Turned by hand through 315°, this part lifts a mower's cutting deck to eight heights, one every 45°, and holds it there among wet clippings; 30,000 are needed a year. From its underside on the shaft's axis, the follower's lower edge must rest at 6.2 mm at one end of the turn and 20.9 mm at the other, in equal steps; the follower is glass-filled nylon, rounded to 2 mm radius, lies radially and reaches in to 12.5 mm from the axis, and presses down with 22 N. The 8 mm shaft turns clockwise, seen from above, to lower the deck; it has a flat 2.6 mm from its axis, which ends 18.2 mm up and at the highest cut faces 103° clockwise from the follower, and a clip under the part. A fixed bearing begins 38 mm up, 44 mm of width is free, and both ends of the turn must stop a twist of 3 N m.

The part slides under load without grease, so it is acetal, which runs well on nylon. It is a cup 36 mm across with a 3 mm wall, and the wall's rim is the track.

Each height has a flat land at least 14° long, so the 22 N cannot turn the shaft back. Between lands the rim climbs 2.1 mm in 31°, about 9 mm of path, a gentle 13° slope. At both ends the wall stands above the track as a stop. At 3 N m the follower pushes there with 3 / 0.0165 = 182 N, and the remaining wall, about 7 × 3 mm, sees 9 MPa in shear.

A hub 18 mm high takes the shaft's flat. It is the tight spot: 3 N m gives 3 × 3,000 / (17.5 × 3.04²) = 56 MPa if all its length below the lead-in bears, close to acetal's yield, so this needs a test. The bore therefore runs parallel to the shaft up to 17.5 mm, where the lead-in begins. With draft above its lowest 4 mm, it would draw back from the shaft, by 0.14 mm near the top, and 4 mm alone would see 3 × 3,000 / (4 × 3.04²) = 243 MPa, far past yield. Acetal is slippery enough to leave a straight core of this length, if the core is polished lengthways and a sleeve round it pushes the hub off. Track, cup and hub all face upward, and the mould needs no slide.

CAD program (CadQuery, mm):

```python
"""Height cam. A cup whose rim has a flat land for each level, and a stop at both ends"""

import math
import cadquery as cq

DRAFT = 1
LEAD_IN = 0.5
WALL = 3  # the cup's floor
COVE = WALL / 2
SHAFT_D = 8
CUT_HIGH, CUT_LOW, LEVELS = 60, 20, 8
HINGE_X = -208
UPPER_HINGE_Z = 122
ARM_LENGTH = 144
KNOB_X = -155
KNOB_POSE = -13
CAM_R, CAM_WALL, CAM_Z, CAM_HUB_TOP, CAM_STEP = 18, 3, 103, 121, 45
FOLLOWER_AT, FOLLOWER_R, FOLLOWER_DROP = KNOB_X - HINGE_X, 2, 3.5
CAM_TUBE_D = 14
CAM_GROOVE = 5
CAM_FLAT = CAM_GROOVE / 2 + 0.1  # it leaves the groove under the cam whole, so that the clip grips however it is turned


def slope(degrees):
    return math.tan(math.radians(degrees))


def post(z0, z1, d):
    """A round boss or core pin, d across at z0, that narrows toward z1."""
    high = abs(z1 - z0)
    cone = cq.Solid.makeCone(d / 2, d / 2 - high * slope(DRAFT), high, cq.Vector(0, 0, z0), cq.Vector(0, 0, z1 - z0))
    return cq.Workplane(obj=cone)


def d_prism(*rows):
    """Round with one flat, through rows of z, diameter and the flat's distance from the axis."""
    wires = []
    for z, d, x in rows:
        y = math.sqrt(d * d / 4 - x * x)
        wires.append(cq.Workplane("XY", origin=(0, 0, z)).moveTo(x, y).threePointArc((-d / 2, 0), (x, -y)).close().val())
    return cq.Workplane(obj=cq.Solid.makeLoft(wires, True))


def d_bore(flat, *rows):
    """The cam shaft's seat, through rows of z and how much it widens there."""
    return d_prism(*((z, SHAFT_D + 0.1 + 2 * more, flat + 0.05 + more) for z, more in rows))


def follower_z(level):
    """Height of the follower's underside at a level, 0 being the highest cut."""
    tilt = math.asin((CUT_HIGH - CUT_LOW) * (0.5 - level / (LEVELS - 1)) / ARM_LENGTH)
    return UPPER_HINGE_Z + FOLLOWER_AT * math.sin(tilt) - FOLLOWER_DROP * math.cos(tilt) - FOLLOWER_R


top = follower_z(0) - CAM_Z + 6
track = [(-8, follower_z(0))]
for k in range(LEVELS - 1):
    track += [(k * CAM_STEP + 8, follower_z(k)), ((k + 1) * CAM_STEP - 6, follower_z(k + 1))]
track += [((LEVELS - 1) * CAM_STEP + 12, follower_z(LEVELS - 1))]
cuts = []
for i, (a, z) in enumerate(track):
    lean = 0.3 * ((i == len(track) - 1) - (i == 0))
    corners = [(11, 0, z - CAM_Z), (23, 0, z - CAM_Z), (23, lean, top + 1), (11, lean, top + 1)]
    section = cq.Wire.makePolygon([cq.Vector(*p) for p in corners], close=True)
    cuts.append(section.rotate(cq.Vector(0, 0, 0), cq.Vector(0, 0, 1), 90 + a))

bore = d_bore(CAM_FLAT, (0, 0), (CAM_HUB_TOP - CAM_Z - LEAD_IN, 0), (CAM_HUB_TOP - CAM_Z, LEAD_IN))
cam = (
    post(0, top, 2 * CAM_R + 0.4)
    .cut(post(top + 1, WALL, 2 * (CAM_R - CAM_WALL) + 0.4))
    .cut(cq.Workplane(obj=cq.Solid.makeLoft(cuts, True)))
    .union(post(1, CAM_HUB_TOP - CAM_Z, CAM_TUBE_D - 0.6))
    .edges(cq.selectors.BoxSelector((-20, -20, WALL - 0.1), (20, 20, WALL + 0.1), boundingbox=True))
    .fillet(COVE)
    .cut(bore.rotate((0, 0, 0), (0, 0, 1), KNOB_POSE))  # no draft, so that it bears on the shaft up to the lead-in
)

result = cam
```
